Between a stocker's control bay and the clean space of its crane, the lower half of the frame has to be closed, once in each of 24 machines a year. Taking y from the frame's front and z from the floor, steel posts stand at y = 0 to 50 and 850 to 900, with cross rails flush with them on the bay side at z = 60 to 110 and 1726 to 1776; the upper half's sheet starts at z = 1753. Cable bundles up to 26 mm thick, some with plugs, pass through at (y, z) = (88, 150), (715, 150), (800, 150) and (720, 1290), and others climb near y = 100, 665 and 800, the last on the crane's side, and cross the bay side at z = 1200.

The sheet lies on the cross rails' bay side and is welded to them, so it needs no screws. It is 796 mm wide, 2 less than the gap between the posts on each side, and ends 4 mm below the upper sheet.

1.5 mm DC01 of that size would drum, so both long edges are folded 20 mm into the gap between the posts. The folds stop 55 mm short of each end, because the rails are in the way there. No other edge needs folding.

The bundles pass 48 mm holes. These take rubber grommets with a 40 mm bore, which let the plugs through and cover the cut edge. For the cables that run along the wall, fifteen pairs of 5.5 mm holes, 16 apart, take cable ties directly, which saves brackets and clips. The laser cuts all of these with the outline. Powder coating follows the welding.

CAD program (build123d, mm):

```python
"""Lower partition. The origin is the middle of its bay face, at y = 450 and z = 904.75 in the frame; here x points to the frame's front, y up and z into the bay."""

from collections import namedtuple
from build123d import *

WIDTH, DEPTH, HEIGHT = 2755, 900, 3445
BASE = 60  # underside of the frame
TUBE = 50
SHEET, PLATE = 1.5, 2  # panels; guards, decks and roofs
PANEL_D = 20
SEAM = 4
ROOF = HEIGHT - PLATE
BAY_POST = -1890  # left face of the posts between control bay and stocker
ROW_PITCH = 430
ROWS = [640 + ROW_PITCH * k for k in range(6)]
TIE_HOLE = 5.5
TIE_SPAN = 16
GROMMET_HOLE = 48
UP, DOWN, LEFT, RIGHT, FRONT, BACK = (0, 0, 1), (0, 0, -1), (-1, 0, 0), (1, 0, 0), (0, -1, 0), (0, 1, 0)
ACROSS = {UP: RIGHT, DOWN: RIGHT, FRONT: RIGHT, BACK: LEFT, RIGHT: BACK, LEFT: FRONT}
ABOVE = (Align.CENTER, Align.CENTER, Align.MIN)
HERE, CUT = Location(), Mode.SUBTRACT


def several(value):
    return value if isinstance(value, (list, tuple, range)) else [value]


def both(half, middle=0):
    return (middle - half, middle + half)


def spaced(count, pitch, middle=0):
    return [middle + pitch * (k - (count - 1) / 2) for k in range(count)]


def seat(x, y, z, out=UP, along=None):
    """A place on a face, its z pointing out of that face."""
    return Location(Plane((x, y, z), along or ACROSS[out], out))


def grid(xs, ys, zs, out=UP, along=None):
    return [seat(x, y, z, out, along) for x in several(xs) for y in several(ys) for z in several(zs)]


def spread(frames, places):
    return [frame * place for frame in several(frames) for place in several(places)]


def block(xs, ys, zs, mode=Mode.ADD):
    with Locations((sum(xs) / 2, sum(ys) / 2, sum(zs) / 2)):
        Box(abs(xs[1] - xs[0]), abs(ys[1] - ys[0]), abs(zs[1] - zs[0]), mode=mode)


def boss(d, z0, z1, at=HERE, mode=Mode.ADD):
    with Locations(*spread(at, Pos(0, 0, z0))):
        Cylinder(d / 2, z1 - z0, align=ABOVE, mode=mode)


def bore(d, z0, z1, at=HERE):
    boss(d, z0, z1, at, CUT)


def tie_holes(places, thick):
    """Pairs of holes for cable ties; a place's x is the way that the cables run."""
    bore(TIE_HOLE, -thick, 0, spread(places, grid(0, both(TIE_SPAN / 2), 0)))


def fold_y(path, t, ys):
    """Bent sheet whose section, a path of (x, z), runs along y."""
    extrude(Plane.XZ.offset(-ys[0]) * bent(path, t), ys[1] - ys[0], dir=BACK)


def outline(corners):
    """A polygon of (x, y) or (x, y, corner radius)."""
    if sum(a[0] * b[1] - b[0] * a[1] for a, b in zip(corners, [*corners[1:], corners[0]])) < 0:
        corners = corners[::-1]
    with BuildSketch() as shape:
        Polygon(*[corner[:2] for corner in corners], align=None)
        for x, y, radius in (corner for corner in corners if corner[2:] and corner[2]):
            fillet(shape.vertices().sort_by_distance((x, y, 0))[0], radius)
    return shape.sketch


def bent(path, t):
    """The section of sheet that lies on the left of a path. Bends have an inside radius of t, or a corner's third number."""
    points = [Vector(*corner[:2]) for corner in path]
    ways = [(b - a).normalized() for a, b in zip(points, points[1:])]
    near, far = [], []
    for corner, p, before, after in zip(path, points, [ways[0], *ways], [*ways, ways[-1]]):
        q = p + Vector(UP).cross(before + after) * (t / (1 + before.dot(after)))
        turn, r = before.cross(after).Z, corner[2] if corner[2:] else t
        radii = (0, 0) if abs(turn) < 1e-6 else (r + t, r) if turn > 0 else (r, r + t)
        near.append((p.X, p.Y, radii[0]))
        far.append((q.X, q.Y, radii[1]))
    return outline(near + far[::-1])


CHAIN_Y = 715
Panel = namedtuple("Panel", "place w h")
GAP, BEND = SEAM / 2, 2 * SHEET  # half a seam; the outside radius of a bend
WALL_SEAM = (BASE + ROOF) / 2
WALL_W, WALL_H = DEPTH - 2 * TUBE - SEAM, WALL_SEAM - BASE - GAP
WALLS = grid((-WIDTH, BAY_POST - SHEET), DEPTH / 2, both(WALL_H / 2 + GAP, WALL_SEAM), LEFT)
PARTITION_X = BAY_POST - SHEET
GROMMET_Z = 150
RISER_Y = 100
WAFER_LINE_Y = 800
FAN_LINE_Y = 665
PARTITION_GROMMETS = [seat(PARTITION_X, y, z, LEFT) for y, z in ((CHAIN_Y, GROMMET_Z), (WAFER_LINE_Y, GROMMET_Z), (88, GROMMET_Z), (720, 1290), (RISER_Y, 2647), (FAN_LINE_Y, 3330))]
PORT_LINE_TIES, FAN_LINE_TIES = grid(PARTITION_X, RISER_Y, spaced(4, -210, 745), LEFT, DOWN), grid(PARTITION_X, FAN_LINE_Y, spaced(10, 260, 1980), LEFT, UP)
PARTITION_TIES = [*grid(PARTITION_X, (600, 260), 1200, LEFT), *(seat(PARTITION_X, RISER_Y, z, LEFT, UP) for z in spaced(5, 290, 1930))]
SHELF_TIES = [seat(PARTITION_X, 800, z - 50 if k > 1 else z + 50, LEFT, UP if k > 1 else DOWN) for k, z in enumerate(ROWS)]


def on_panel(panel, places):
    """Those of the places that lie on a panel, in its own coordinates."""
    near = spread(panel.place.inverse(), places)
    return [p for p in near if abs(p.position.X) < panel.w / 2 and abs(p.position.Y) < panel.h / 2 and abs(p.position.Z) < 90]


def wall_sheet():
    fold_y([(WALL_W / 2, -PANEL_D), (WALL_W / 2, 0), (-WALL_W / 2, 0), (-WALL_W / 2, -PANEL_D)], SHEET, both(WALL_H / 2 - TUBE - 5))
    block(both(WALL_W / 2 - BEND), both(WALL_H / 2), (-SHEET, 0))


place = WALLS[2]

panel = Panel(place, WALL_W, WALL_H)
with BuildPart() as sheet:
    wall_sheet()
    bore(GROMMET_HOLE, -SHEET, 0, on_panel(panel, PARTITION_GROMMETS))
    tie_holes(on_panel(panel, PARTITION_TIES + SHELF_TIES + PORT_LINE_TIES + FAN_LINE_TIES), SHEET)

result = sheet.part
```
